- Last link of a toggle that pushes a vacuum valve's gate carriage down and locks it without air. Datum: the pin on the carriage.
- Carriage end: 3.96 mm pin in a pocket whose lower edge is 4 mm below the pin.
- Knee: 3.96 mm pin, 25.4 mm from the datum, between two lever plates with 3.2 mm between them.
- Stop: another 3.96 mm pin across the lever, 9 mm from the knee toward the lever's anchor. The link must land on it when the knee is 4° past straight.
- The link leans 23° to one side when shut and 47° to the other when open.
- At 6 bar the stop takes (84 × 23.3 + 144 × 10) / 9 = about 380 N.
- Ultra-high vacuum, 200 °C bake, no grease; 40,000 cycles between services.
- 400 a year, no press dies.

This link also has to be the stop, by landing on the lever's pin. I extend it past the knee as a dog, whose face meets the pin at 4° past straight.

It is laser-cut from 3 mm sheet, which leaves 0.1 mm on each side between the lever plates. The two 4 mm eyes are cut small and reamed.

The dog decides the material. Its root is rounded R3, and beside that radius it is 2.44 mm deep, 2.5 mm from the contact. Bending there is 380 × 2.5 / (3 × 2.44² / 6) = about 320 MPa. Annealed 304L yields near 200 MPa, so I use 17-4PH and age-harden it. The hard eyes also suit pins that run without grease.

From the root the dog tapers to 1 mm at its tip, 0.8 mm beyond the contact. The body is 7 mm wide, so the carriage eye clears the pocket's edge by 0.5 mm.

The model, in CadQuery:

```python
"""Lower link."""

from math import radians, sin, sqrt
import cadquery as cq

PLAY = 0.04  # running fits, off the shaft
PIN = 4
EYE_R = 4
MID_LINK_T = 3
LOWER_LINK_W = 7
LOWER_LINK = 25.4
STOP_FROM_KNEE = 9
DOG_W = 1
DOG_TIP = 0.8
DOG_ROOT_R = 3
PAST_CENTRE = 4  # degrees past straight: the toggle holds without air
DOG_FACE = -(PIN - PLAY) / 2 - STOP_FROM_KNEE * sin(radians(PAST_CENTRE))
DOG_END = LOWER_LINK + STOP_FROM_KNEE + DOG_TIP
DOG_ROOT = LOWER_LINK + sqrt((LOWER_LINK_W / 2) ** 2 - DOG_FACE**2)  # where the dog meets the knee's round


def lower_link_outline():
    """The hitch is at the origin; past the knee, the dog lands on the stop pin."""
    return (
        cq.Workplane("XY")
        .moveTo(0, -LOWER_LINK_W / 2)
        .lineTo(LOWER_LINK / 2, -LOWER_LINK_W / 2)
        .lineTo(LOWER_LINK + EYE_R / 2, -LOWER_LINK_W)
        .lineTo(DOG_END, DOG_FACE - DOG_W)
        .lineTo(DOG_END, DOG_FACE)
        .lineTo(DOG_ROOT, DOG_FACE)
        .threePointArc((LOWER_LINK + LOWER_LINK_W / 2, 0), (LOWER_LINK, LOWER_LINK_W / 2))
        .lineTo(0, LOWER_LINK_W / 2)
        .threePointArc((-LOWER_LINK_W / 2, 0), (0, -LOWER_LINK_W / 2))
        .close()
    )


outline = lower_link_outline()
thickness = MID_LINK_T
holes = [(0, 0), (LOWER_LINK, 0)]
eye = PIN

link = (
    outline.extrude(thickness)
    .edges("|Z")
    .edges(cq.selectors.NearestToPointSelector((DOG_ROOT, DOG_FACE, thickness / 2)))
    .fillet(DOG_ROOT_R)
    .faces(">Z")
    .workplane(origin=(0, 0, 0))
    .pushPoints(holes)
    .hole(eye)
)

result = link
```
